Hold the outer ring of a crossed roller bearing in its seat. The bearing sits in a robot's elbow and neck joints and takes a sideways pull of 25 N at 310 mm, or 7.8 N m of tilting.

Measure from the bearing's inner end face. The bearing is 36 mm outside and 8 mm wide; its outer ring is 27 mm inside. It lies in a round aluminium holder that ends at 7.7, so the ring stands 0.3 mm proud. The holder has an M42 x 1 outside thread at that end. A shoulder 23.5 mm across turns in front of the bearing's inner ring.

The moving limb passes at 10. The housing round it comes to 9.2, with a recess there 48 mm in diameter and 1 deep. A servo fills the room behind, from -6. There is no access for a spanner. 180 a year, three per robot.

The holder offers an outside thread and no room for screws, so a ring nut does the job. It is turned complete from 6061 bar and parted off.

Its lip is 1 mm thick with a 31 mm bore. That covers 2.5 mm of the outer ring all round, yet stays clear of the inner ring and the turning shoulder. Because the ring stands proud of the holder, the lip meets the ring first and clamps it.

The M42 x 1 thread is 4.5 mm long, so four and a half turns. Behind it lies a relief 1.5 mm long, where the threading tool runs out before the lip. The outside is 46 mm, which leaves a 2 mm wall and fits opposite the housing's 48 mm recess, 1.2 mm from its floor. The front ends at 9, 1 mm from the limb. The rim is knurled, since it is tightened by hand.

Hand-tight alone the nut can work loose as the joint swings, which frees the bearing's ring, and one full turn back it rubs on the limb. So it goes on with a drop of low-strength thread locker on the holder's thread, kept off the bearing. Once set, even low-strength locker can hold a thread this wide harder than a hand can turn. To change the bearing, take the holder out of the joint and undo the nut with a strap wrench.

The model, in CadQuery:

```python
"""Bearing cap. A knurled ring nut on the holder, whose lip clamps the bearing's outer ring. It goes on with low-strength thread locker."""

import cadquery as cq

HOLDER_D = 42
ROLLER_W = 8
ROLLER_LAND = 31
CAP_D = 46
CAP_FOOT = 2
CAP_TOP = 9
CAP_RELIEF = 1.5


def turned(*profile):
    """A round piece from its half section (diameter, z)."""
    return (
        cq.Workplane("XZ")
        .polyline([(d / 2, z) for d, z in profile])
        .close()
        .revolve(360, (0, 0), (0, 1))
    )


CAP_RELIEF_D = HOLDER_D + 0.2

relief = ROLLER_W - CAP_RELIEF
inside = ((ROLLER_LAND, CAP_TOP), (ROLLER_LAND, ROLLER_W), (CAP_RELIEF_D, ROLLER_W), (CAP_RELIEF_D, relief), (HOLDER_D, relief), (HOLDER_D, CAP_FOOT))

result = turned(*inside, (CAP_D, CAP_FOOT), (CAP_D, CAP_TOP))
```
